In a robot's wrist joint, one piece must hold the gear's fixed ring, centre the motor shaft on it and tie both to the housing. Datum: the ring's face, with a 38 mm recess 1.5 mm deep and eight M3 holes on a 44 mm circle. The gear's cam turns 2 mm below this face. The housing has a 65 mm bore ending at a shoulder 10 mm above; there, eight M3 screws on a 57.5 mm circle reach 6 mm in, turned 22.5° from the ring's holes, with a 3 mm pin midway between two. The 17 mm shaft runs at 3,000 rpm in a 17 × 26 × 5 bearing between 5 and 10 mm, with thrust up to 100 N both ways. A 17 × 23 × 3 lip seal keeps the gear's grease out of the motor. Above the shoulder, the winding leaves a 31 mm opening, with the rotor at 14 mm. A stop puts 70 Nm through it. Quantity: 1,500 a year.

Everything here depends on one axis, so the gear pilot, bearing seat and outer rim belong to one turned piece. I make it in 7075, whose strength suits short M3 threads.

The disc is 10 mm thick and fills the space up to the housing's shoulder. A Ø37.99 pilot enters the gear and the Ø64.99 rim enters the housing, each with 0.01 mm of play. The bearing's seat is Ø25.99, a light press. A 1 mm lip takes thrust toward the gear, and a snap ring takes it the other way. The snap ring's groove sits in a collar Ø29.8 that rises inside the winding.

The seal's seat opens toward the gear, so a sleeve can back the bearing's inner ring through it while the shaft is pressed in. Screw heads are sunk 3.5 mm to stay below the winding. At 3 kN each, the gear screws hold 8 × 3,000 × 0.15 × 0.022 = 79 Nm, just above the 70 needed. The pin stands in a radial slot, so it sets the angle without disturbing the pilots.

The part in CadQuery (millimetres):

```python
"""Small front carrier. The face of the gear's ring lies at z = 27, and z points toward the motor."""

import math
import cadquery as cq

CLOSE = 0.01  # off a pilot's diameter where it centres a bearing or the gear; these pairs are gauged and matched to this play
TIGHT = 0.02  # interference of a pressed seat
LEAD = 0.5  # lead-in chamfer
CLEAR = {3: 3.4}
CAP_HEAD = {3: (5.5, 2.5)}  # ISO 4762: head, key

carrier_d = 65
# Size 14 strain wave gear with its crossed roller bearing
spline_pilot = 38
spline_pcd, spline_n, spline_screw = 44, 8, 3
# Motor, input shaft, brake and encoders
bore, bearing_d, bearing_t = 17, 26, 5  # 6803
tie_pcd, tie_screw = 57.5, 3
snap_ring = (26.8, 1)  # BR 26: groove, thickness

SPLINE_RECESS = 1.5
SEAL_SHOULDER = 1  # between the front bearing and the shaft seal
DOWEL_SLOT = 1  # a dowel that only clocks a piece stands in a slot that is so much longer than wide

# Its pilot centres the circular spline on the front bearing, and its rim the housing.
# The seal's seat opens toward the gear: a sleeve backs the bearing's inner ring through it while the shaft is pressed in.
face, top = 27, 37
floor = top - bearing_t
pilot, rim = spline_pilot - CLOSE, carrier_d - CLOSE
ring_split = round(bore + 0.32 * (bearing_d - bore), 1)
lip, seal = math.ceil(ring_split + 1), 23
seat = bearing_d - TIGHT / 2  # an M7 bearing seat
groove = snap_ring[0]
g0, g1 = top - 0.05, top + snap_ring[1] + 0.05  # flanks of the groove whose ring keeps the front bearing on its shoulder
nose, collar = face - SPLINE_RECESS + 0.1, g1 + 1.5

# (diameter, z) of each corner
section = [
    (seal, nose + LEAD), (seal + 2 * LEAD, nose),
    (pilot - 2 * 0.3, nose), (pilot, nose + 0.3), (pilot, face),
    (rim - 2 * LEAD, face), (rim, face + LEAD),
    (rim, top - LEAD), (rim - 2 * LEAD, top),
    (groove + 3, top), (groove + 3, collar),
    (seat + 2 * LEAD, collar), (seat, collar - LEAD),
    (seat, g1), (groove, g1), (groove, g0), (seat, g0), (seat, floor),
    (lip, floor), (lip, floor - SEAL_SHOULDER), (seal, floor - SEAL_SHOULDER),
]
carrier = (
    cq.Workplane("XZ")
    .polyline([(d / 2, z) for d, z in section])
    .close()
    .revolve(360, (0, 0), (0, 1))
)

# Screws of the circular spline, their heads sunk
carrier = (
    carrier.copyWorkplane(cq.Workplane("XY", origin=(0, 0, top)))
    .polarArray(spline_pcd / 2, 0, 360, spline_n)
    .cboreHole(CLEAR[spline_screw], CAP_HEAD[spline_screw][0] + 1, spline_screw + 0.5)
)

# Threads of the tie screws
carrier = (
    carrier.copyWorkplane(cq.Workplane("XY", origin=(0, 0, top)))
    .polarArray(tie_pcd / 2, 22.5, 360, 8)
    .hole(tie_screw)
)

# Radial slot for the dowel
carrier_pin = (
    cq.Workplane("XY", origin=(0, 0, top))
    .center(0, -tie_pcd / 2)
    .slot2D(3 + DOWEL_SLOT, 3, 90)
    .extrude(-3.5)
)

result = carrier.cut(carrier_pin)
```
